A weeding robot's cutter hangs from this part, which also roofs the blades. They sweep a 155 mm circle about 55 mm below it, with tips at 36 m/s, and throw stones and wet clippings. From the spindle's axis, with x along the furrow, it meets: a spindle housing with a 30 mm nose through it and four M5 threads on a 46 mm circle, on the axes; two uprights with M6 screws at x and y = ±50; a sensor with an M12 thread at x = -125; and, welded beneath, a skirt of 1.5 mm sheet. The skirt's outline is 350 x 180, with 45° corners that leave a 62 mm nose at each end. The cutter unit weighs about 30 N, and its motor peaks at 0.9 N m. Twenty a year are planned.

Stones strike it and a thin skirt is welded to it, so I take mild steel, DC01. At 1.5 mm it matches the skirt, and both sides of the weld heat alike. It stays flat and is cut by laser in one go.

The outline follows the skirt and overhangs it by 2 mm all round, which makes it 354 x 184. The corners are rounded at 5 mm.

The housing's nose fits a 30.4 mm hole, with 0.2 mm a side, so the hole places the spindle and the screws only clamp. They pass through 5.5 mm holes, and the uprights' screws through 6.6 mm. The sensor has a 12.5 mm hole, to be held by a nut on each face.

The outline's edges are broken by 0.3 mm, for the hands that clean it. Powder coating follows the welding, since it would burn off before it.

CAD program (build123d, mm):

```python
"""Guard top."""

import math
from build123d import *

CLEAR = {3: 3.4, 4: 4.5, 5: 5.5, 6: 6.6, 8: 9}  # ISO 273 clearance holes
EDGE_BREAK = 0.3  # brushed onto the blanks that are too large to tumble
GUARD_L = 350
GUARD_W = 180
GUARD_NOSE = 62
GUARD_T = 1.5
GUARD_LIP = 2
FOOT_BOLT = (50, 50)
SENSOR_X = -125
SENSOR_D = 12
HOUSING_NOSE_D = 30
HOUSING_PCD = 46


def sin(a):
    return math.sin(math.radians(a))


def cos(a):
    return math.cos(math.radians(a))


def ring_of(count, pcd, start=0):
    return [(pcd / 2 * cos(start + k * 360 / count), pcd / 2 * sin(start + k * 360 / count)) for k in range(count)]


def circles(points, d, z):
    with BuildSketch(Plane.XY.offset(z)) as sketch:
        with Locations(*points):
            Circle(d / 2)
    return sketch.sketch


def drill(points, d, z0, z1):
    extrude(circles(points, d, z0), z1 - z0, mode=Mode.SUBTRACT)


def break_edges(t, holes_from=math.inf):
    """Breaks both edges of every cut in a sheet of thickness t; round holes only from the given diameter up."""
    cuts = [face for face in faces() if 2 * face.area < t * sum(edge.length for edge in face.edges())]
    skin = {edge for face in faces() if face not in cuts for edge in face.edges()}
    chamfer([edge for face in cuts for edge in face.edges() if edge in skin and (not edge.is_closed or 2 * edge.radius > holes_from - 0.01)], EDGE_BREAK)


FOOT_BOLTS = [(x * FOOT_BOLT[0], y * FOOT_BOLT[1]) for x in (-1, 1) for y in (-1, 1)]


def octagon(grow):
    """The front half of the guard's outline, grown all round."""
    slant = grow * math.tan(math.radians(22.5))
    x, y, side, nose = GUARD_L / 2 + grow, GUARD_W / 2 + grow, (GUARD_L - GUARD_W + GUARD_NOSE) / 2 + slant, GUARD_NOSE / 2 + slant
    return [(side, -y), (x, -nose), (x, nose), (side, y)]


brushed = True

with BuildPart() as top:
    with BuildSketch():
        Polygon(*octagon(GUARD_LIP), *[(-x, -y) for x, y in octagon(GUARD_LIP)], align=None)
        fillet(vertices(), 5)
    extrude(amount=GUARD_T)
    drill([(0, 0)], HOUSING_NOSE_D + 0.4, 0, GUARD_T)
    drill(ring_of(4, HOUSING_PCD), CLEAR[5], 0, GUARD_T)
    drill(FOOT_BOLTS, CLEAR[6], 0, GUARD_T)
    drill([(SENSOR_X, 0)], SENSOR_D + 0.5, 0, GUARD_T)
    if brushed:
        break_edges(GUARD_T)

result = top.part
```
